Design the small bracket that joins the thin stainless housing of a benchtop machine to its base without a screw showing at the front or sides.
- Twelve places: between a housing wall's inside face and the base's top, which meet at 90°. An M4 screw comes up through the base, 12 mm from that face; nobody can hold a nut inside.
- Two places: under the housing's roof, against an upright sheet carrier that has its own M4 nuts, 12 mm below the roof. Here the screw passes through the bracket.
- The housing is 1.2 mm stainless sheet, and its outside is brushed.
- Load: the machine, 25 kg, may be lifted by its housing. If only three brackets share it, each takes 245 / 3 = 82 N at its screw.
- Room: 21 mm out from the wall.
- Solvent vapour is present.
- 120 machines a year, 1,680 brackets.

Both kinds of place need the same thing, a right angle with an M4 screw 12 mm from the corner, so one bracket serves all fourteen. It is laser cut from 1.5 mm 304 and bent once. 304 spot welds to the stainless housing, which leaves no fastener outside.

The legs are 20 mm long and the tab is 30 mm wide. At 82 N the foot bends where it meets the upright leg: 82 × 10.5 / (30 × 1.5² / 6) = 77 MPa, well under the 200 or so at which 304 yields.

The single hole is 5.4 mm. In twelve tabs it takes a clinch nut, so the screw can be driven from below with no hand inside. In the two under the roof it stays empty and gives the M4 screw 0.7 mm of play all round. The hole's edge lies 6.3 mm from the start of the bend, which keeps the nut's seat flat.

The model, in OpenSCAD:

```openscad
// Shell tab.

$fn = 96;

CLINCH_HOLE = 5.4;  // hole for an M4 self-clinching nut
DECK_T = 1.5;
DECK_BEND_R = 3;  // outside
TAB_W = 30;
TAB_LEG = 20;
TAB_HOLE = 12;

eps = 0.01;

function arc(centre, radius, from, to, steps = $fn / 4) =
    [for (i = [0:steps])
        let (a = from + (to - from) * i / steps)
        centre + radius * [cos(a), sin(a)]];

// The section of the bent sheet, with the bend at the origin.
module tab_section() {
    bend = [DECK_BEND_R, DECK_BEND_R];
    polygon(concat(
        [[0, TAB_LEG]],
        arc(bend, DECK_BEND_R, 180, 270),
        [[TAB_LEG, 0], [TAB_LEG, DECK_T]],
        arc(bend, DECK_BEND_R - DECK_T, 270, 180),
        [[DECK_T, TAB_LEG]]
    ));
}

module tab() {
    difference() {
        rotate([90, 0, 0])
            linear_extrude(TAB_W, center = true)
                tab_section();
        translate([TAB_HOLE, 0, -eps])
            cylinder(d = CLINCH_HOLE, h = DECK_T + 2 * eps);
    }
}

tab();
```
